This piece ties a robot arm's first axis to its pedestal and lets the cables in from behind; we need 200 a year, for oily press shops. With the origin on the vertical axis at the underside, the pedestal has M16 threads on a 335 mm square and 12 mm pins at x 170, y ±125; the reducer's fixed carrier sits at z 100 on a Ø176 spigot 3 deep, with nine M12 on a 142 circle and a Ø58 cable tube through the middle; its Ø250 case turns above, and the turret's skirt from z 169, with a lug at 201 to 228 mm radius that hangs to z 150 and, on the +x side, takes a 6 mm pin at z 158 to set the axis's zero. A 244 x 132 connector plate closes the back at x -314, two stop screws stand at x -246, y ±79, z 142, a battery box stands at the same height at x -288.5 on two M5 at y ±42, and a 21 mm cable loop of 110 mm radius lies below the carrier on a Ø350 disc; loads are 3,500 N m of tilt, 2,200 N m of torque and, once in an overrun, 32 kN along y, shared by the two stop screws.

Tilt rules here. On nine bolts it pulls the worst one with about 4 × 3,500 / (9 × 0.142) = 11 kN, so the carrier stands on a deck 25 mm thick, from z 75 to 100. I sand cast it in grey iron: at 200 a year a pattern pays, weight does no harm this low, and one core forms both the cable room and the tunnel to the connector plate.

A round drum carries the deck, with a wall of about 11 mm below it. It rises to z 166, which leaves 3 mm under the turret and shields the reducer. Eight ribs join deck and drum; they start at 134 mm radius, 9 mm clear of the turning case.

The stop screws' shoulders stand in seats 14 mm deep, so the iron takes the shear and not the threads. The foot is 375 mm square and 30 mm high, with the M16 heads sunk 16. Old grease leaves through the deck, 43 mm behind the axis.

The part in CadQuery (millimetres):

```python
"""Base."""

import math
import cadquery as cq

DRAFT, POCKET_DRAFT = 1.1, 2
STOCK = 3  # on cast faces that are machined
LEAD = 0.6  # lead-in chamfer of seats and spigots
ZERO_PIN = 6  # with an axis at zero, a gauge pin or key enters both of its links
PITCH = {3: 0.5, 4: 0.7, 5: 0.8, 6: 1, 8: 1.25, 10: 1.5, 12: 1.75, 16: 2}
CLEAR = {3: 3.4, 4: 4.5, 5: 5.5, 6: 6.6, 8: 9, 10: 11, 12: 13.5, 16: 18}
WAYS = {"+X": (1, 0, 0), "-X": (-1, 0, 0), "+Y": (0, 1, 0), "-Y": (0, -1, 0), "+Z": (0, 0, 1), "-Z": (0, 0, -1)}


def point(way, level, spot=(0, 0)):
    """A spot on the face that looks along way: (x, y) on a Z face, (x, z) on a Y face, (y, z) on an X face."""
    a, b = spot[:2]
    places = {"X": (level, a, b), "Y": (a, level, b), "Z": (a, b, level)}
    return cq.Vector(*places[way[1]])


def seat(way, level, spot=(0, 0)):
    """A plane on such a face, with its z pointing out."""
    return cq.Plane(point(way, level, spot), (0, 1, 0) if way[1] == "X" else (1, 0, 0), WAYS[way])


def polar(r, angle, at=(0, 0)):
    return at[0] + r * math.cos(math.radians(angle)), at[1] + r * math.sin(math.radians(angle))


def ring(pcd, count, at=(0, 0), start=0):
    return [polar(pcd / 2, start + k * 360 / count, at) for k in range(count)]


def grid(first, second):
    return [(a, b) for a in first for b in second]


def laid(points, at=(0, 0), angle=0):
    return [(*polar(p[1], angle + 90, polar(p[0], angle, at)), *p[2:]) for p in points]


def oblong(a0, a1, b0, b1, r=0):
    return [(a0, b0, r), (a1, b0, r), (a1, b1, r), (a0, b1, r)]


def disc(d, at=(0, 0)):
    return oblong(at[0] - d / 2, at[0] + d / 2, at[1] - d / 2, at[1] + d / 2, d / 2)


def both_sides(half):
    """An outline that is symmetric about its second axis."""
    return half + [(-p[0], *p[1:]) for p in half[::-1]]


def corners(points):
    """An outline (a, b, corner radius), anticlockwise: the start, middle, end and centre of each corner."""
    points = [(*p, 0)[:3] for p in points]
    if sum(p[0] * q[1] - q[0] * p[1] for p, q in zip(points, points[1:] + points[:1])) < 0:
        points = points[::-1]
    out = []
    for before, here, after in zip(points[-1:] + points[:-1], points, points[1:] + points[:1]):
        corner = cq.Vector(*here[:2])
        u = (corner - cq.Vector(*before[:2])).normalized()
        v = (cq.Vector(*after[:2]) - corner).normalized()
        left_u, left_v = cq.Vector(-u.y, u.x), cq.Vector(-v.y, v.x)
        r = math.copysign(here[2], u.cross(v).z)
        centre = corner + (left_u + left_v) * (r / (1 + u.dot(v)))
        out.append((centre - left_u * r, centre - (left_u + left_v).normalized() * r, centre - left_v * r, centre))
    return out


def outline(plane, points):
    """An outline drawn on a plane, ready to extrude or revolve."""
    bends = corners(points)
    start, _, here, centre = bends[-1]
    sketch = cq.Workplane(plane)
    if all((b[3] - centre).Length < 1e-6 for b in bends):
        return sketch.moveTo(centre.x, centre.y).circle((start - centre).Length)
    sketch = sketch.moveTo(here.x, here.y)
    for start, middle, end, _ in bends:
        if (start - here).Length > 1e-6:
            sketch = sketch.lineTo(start.x, start.y)
        if (end - start).Length > 1e-6:
            sketch = sketch.threePointArc((middle.x, middle.y), (end.x, end.y))
        here = end
    return sketch.close()


def pad(points, start, end, axis="Z", draft=0, edge=0):
    """An outline extruded along an axis, narrowing by the draft, with its far edge rounded."""
    way = "+-"[end < start] + axis
    plane = seat(way, start)
    flat_points = [(*plane.toLocalCoords(point(way, start, p)).toTuple()[:2], *p[2:]) for p in points]
    feature = outline(plane, flat_points).extrude(abs(end - start), taper=draft)
    if edge:
        feature = feature.faces("><"[end < start] + axis).edges().fillet(edge)
    return feature


def turned(profile):
    """A profile (radius, height, corner radius) revolved about Z."""
    return outline("XZ", profile).revolve(360, (0, 0, 0), (0, 1, 0))


def holes(way, level, spots, d, depth, kind="drill", through=False, sink=None, pitch=0):
    """Holes from a face. kind: drill, tap or ream; sink: a counterbore (diameter, depth); pitch: if not coarse."""
    r, drill, deep = d / 2, d, depth + 0.5
    if kind == "tap":
        lead = pitch or PITCH[d]
        drill = round(d - lead + 0.01, 1)
        if not through:
            deep = depth + 2 * lead
    elif kind == "ream":
        drill = d - 0.2
    mouth = [(r, 0)]
    if sink:
        mouth = [(r, -sink[1]), (sink[0] / 2, -sink[1]), (sink[0] / 2, 0)]
    if through:
        floor = [(0, -deep), (r, -deep)]
    else:
        floor = [(0, -deep - 0.3 * drill), (drill / 2, -deep), (drill / 2, -depth), (r, -depth)]
    hole = turned([*floor, *mouth, (0, 0)]).solids().val()
    return cq.Compound.makeCompound([hole.moved(cq.Location(seat(way, level, spot))) for spot in spots])


def bore(way, level, at, d, depth, fit=True):
    """A bored or circled recess. A fit is H7 and has a lead-in."""
    r = d / 2
    mouth = [(r, -LEAD), (r + LEAD, 0)] if fit else [(r, 0)]
    recess = turned([(0, -depth), (r, -depth), *mouth, (0, 0)]).solids().val()
    return cq.Workplane(obj=recess.moved(cq.Location(seat(way, level, at))))


def flat(way, level, points, stock=STOCK):
    """A milled face: what stands over level inside the outline comes off."""
    return pad(points, level, level + sum(WAYS[way]) * (stock + 0.5), way[1])


# two-stage cycloidal reducer
RV1_PILOT, RV1_CARRIER = 199, 176
RV1_CARRIER_BOLTS = (12, 9, 142)  # thread, count, pitch circle
CORD = 2.5
GLAND = 1.9
WIDE_FACE_RING = 100
CARRIER_SUNK, GREASE_R = 3, 43  # depth of the carrier's pilot; radius of the grease outlet under the carrier


def circle_of(bolts, at=(0, 0), start=0):
    return ring(bolts[2], bolts[1], at, start)


def clip_reach(d):
    """From a P-clip's screw to the middle of its loop."""
    return d / 2 + 10


FOOT_W = 375
BASE_BOLTS, BASE_DOWELS = grid((-167.5, 167.5), (-167.5, 167.5)), [(170, -125), (170, 125)]
BASE_PARTING, FOOT_H, DRUM_R, DRUM_H = 7, 30, 195, 166
DECK_UNDER, J1_SEAT, TUBE_SEAT_D = 75, 100, 58  # the deck is 25 thick, in EN-GJL-250
J1_ZERO_Z = 158
BOX_BACK, BOX_HALF, BOX_TOP = -314, 125, 142
BOX_ROOM = oblong(-111, 111, 19, 126, 12)
BOX_PAD = oblong(BOX_BACK, -203, -100, 100, 8)
PLATE_SCREWS = grid((-90, 0, 90), (13, 132.5))
BATTERY_AT = (-288.5, 0)
STOP_X = -246
STOP_PINS = 79
STOP_SCREWS, STOP_SUNK = grid([STOP_X], (-STOP_PINS, STOP_PINS)), 14  # their shoulders stand in bored seats, and take the shear
BOARD_HOLES, BOX_SCREWS = grid((-14, 14), (-24, 24)), [(0, -42), (0, 42)]  # from the middle of the battery box
MAIN_D = 21
BASE_CLIP, BASE_CLIP_Z = (-135, clip_reach(MAIN_D)), 58
EARTH_X, EARTH_AT = -292, (-95, 110)  # just behind the connector plate
CABLE_FLOOR_D = 350
CABLE_FLOOR_Z = 7
CABLE_FLOOR_SCREWS = ring(336, 6, start=30)
BASE_CUTS = {
    "sole": flat("-Z", 0, oblong(-200, 200, -190, 190)),
    "bolt face": flat("-Z", DECK_UNDER, disc(190)),
    "clip post": flat("-Z", BASE_CLIP_Z, disc(30, BASE_CLIP)),
    "floor recess": bore("-Z", 0, (0, 0), CABLE_FLOOR_D + 2, CABLE_FLOOR_Z, False),
    "floor threads": holes("-Z", CABLE_FLOOR_Z, CABLE_FLOOR_SCREWS, 4, 9, "tap"),
    "tube seat": bore("-Z", DECK_UNDER, (0, 0), TUBE_SEAT_D, 32),
    "dowel holes": holes("-Z", 0, BASE_DOWELS, 12, 14, "ream"),
    "carrier bolts": holes("-Z", DECK_UNDER, circle_of(RV1_CARRIER_BOLTS), CLEAR[12], 31, through=True),
    "grease way": holes("-Z", DECK_UNDER, [(-GREASE_R, 0)], 9, J1_SEAT - DECK_UNDER, through=True),
    "grease outlet": holes("-Z", DECK_UNDER, [(-GREASE_R, 0)], 10, 10, "tap", pitch=1),
    "clip thread": holes("-Z", BASE_CLIP_Z, [BASE_CLIP], 5, 12, "tap"),
    "box top": flat("+Z", BOX_TOP, oblong(BOX_BACK - 6, -201, -102, 102)),
    "face under the case": flat("+Z", J1_SEAT + CARRIER_SUNK, disc(RV1_PILOT + 7)),
    "reducer seat": bore("+Z", J1_SEAT + CARRIER_SUNK, (0, 0), RV1_CARRIER, CARRIER_SUNK),
    "O-ring recess": bore("+Z", J1_SEAT, (0, 0), WIDE_FACE_RING + 2 * CORD, GLAND, False),
    "foot bolts": holes("+Z", FOOT_H, BASE_BOLTS, CLEAR[16], FOOT_H, through=True, sink=(26, 16)),
    "stop threads": holes("+Z", BOX_TOP, STOP_SCREWS, 10, STOP_SUNK + 17, "tap", True, (12, STOP_SUNK)),
    "box threads": holes("+Z", BOX_TOP, laid(BOX_SCREWS, BATTERY_AT), 5, 16, "tap", True),
    "board threads": holes("+Z", BOX_TOP, laid(BOARD_HOLES, BATTERY_AT), 3, 8, "tap"),
    "battery lead": holes("+Z", BOX_TOP, laid([(11, 37)], BATTERY_AT), 12, 16, through=True),
    "back face": flat("-X", BOX_BACK, oblong(-128, 128, 4, 148), 6),
    "earth seat": flat("-X", EARTH_X, disc(22, EARTH_AT)),
    "earth thread": holes("-X", EARTH_X, [EARTH_AT], 5, 12, "tap"),
    "plate threads": holes("-X", BOX_BACK, PLATE_SCREWS, 5, 12, "tap"),
    "J1 zero hole": holes("+X", DRUM_R - 2.8, [(0, J1_ZERO_Z)], ZERO_PIN, 9, "ream", True),
}


def base_core():
    """The room under the deck and the tunnel to the connector plate."""
    drum = cq.Workplane("XY").circle(DRUM_R).extrude(DRUM_H)
    core = (
        turned([(0, -STOCK - 1), (157, -STOCK - 1), (160, BASE_PARTING), (160, 24, 4), (184, 30, 6), (183, DECK_UNDER - STOCK, 10), (0, DECK_UNDER - STOCK)])
        .union(pad(oblong(-70, 70, 19, 70, 12), -210, -120, "X"))
        .union(pad(BOX_ROOM, BOX_BACK - 7, -120, "X").cut(drum))
    )
    for spot in STOP_SCREWS:
        core = core.cut(pad(disc(38, spot), BOX_TOP, BOX_TOP - STOP_SUNK - 17, draft=POCKET_DRAFT, edge=3))
    core = core.cut(pad(laid(oblong(-20, 9, -9, 20, 6), EARTH_AT), EARTH_X - STOCK, EARTH_X + 20, "X"))
    return core.cut(pad(disc(24, BASE_CLIP), 88, BASE_CLIP_Z - STOCK, draft=POCKET_DRAFT))


def where_foot_meets_drum(edge):
    ends = edge.startPoint(), edge.endPoint()
    return BASE_PARTING + 0.1 < edge.Center().z < FOOT_H + 0.1 and all(math.hypot(p.x, p.y) < DRUM_R + 0.1 for p in ends)


def base_shell():
    foot = oblong(-FOOT_W / 2, FOOT_W / 2, -FOOT_W / 2, FOOT_W / 2, 20)
    box = both_sides([(BOX_HALF, BOX_BACK - 5.5, 4), (BOX_HALF, -146, 3), (160, -105, 5)])
    shell = (
        turned([(0, 5), (DRUM_R - 0.1, 5), (DRUM_R, BASE_PARTING), (DRUM_R - 3, DRUM_H - 3), (DRUM_R - 5, DRUM_H - 3), (DRUM_R - 5.2, DRUM_H), (0, DRUM_H)])
        .union(pad(foot, BASE_PARTING, FOOT_H, draft=DRAFT, edge=3))
        .edges()
        .filter(where_foot_meets_drum)
        .fillet(6)
        .union(pad(foot, BASE_PARTING, -STOCK, draft=DRAFT))
        .cut(pad([(-108, -4), (108, -4), (102, 5, 3), (-102, 5, 3)], -200, 200, "Y"))  # relief between the feet
    )
    for y in (-140, 140):  # datum lugs
        for z, edge in ((FOOT_H - 4, 2), (-STOCK, 0)):
            shell = shell.union(pad(oblong(170, 199, y - 18, y + 18, 6), BASE_PARTING, z, draft=DRAFT, edge=edge))
    for points, top in ((oblong(-28, 28, -198, -170, 10), FOOT_H + 2), (oblong(-54, 54, 170, 198, 6), FOOT_H - 9)):  # a lug on the near side, a low ledge on the far one
        for z, edge in ((top, 2), (5, 0)):
            shell = shell.union(pad(points, BASE_PARTING, z, draft=DRAFT, edge=edge))
    shell = shell.union(pad([(y, x, r) for x, y, r in box], BASE_PARTING, BOX_TOP - 3, draft=DRAFT, edge=1))
    shell = shell.union(pad(BOX_PAD, BOX_TOP - 5, BOX_TOP + STOCK, draft=DRAFT))
    cup = turned([(0, 65), (24, 65), (25, J1_SEAT + CARRIER_SUNK + STOCK), (97, J1_SEAT + CARRIER_SUNK + STOCK, 2), (99, 97, 3), (181, 97, 8), (184, DRUM_H + 1), (0, DRUM_H + 1)])
    for a in range(0, 360, 45):  # ribs
        cup = cup.cut(pad(laid(oblong(134, 200, -6, 6, 5.5), angle=a), 90, 150, draft=DRAFT, edge=3))
    return shell.cut(cup)


casting = base_shell().cut(base_core())
for feature in BASE_CUTS.values():
    casting = casting.cut(feature)

result = casting
```
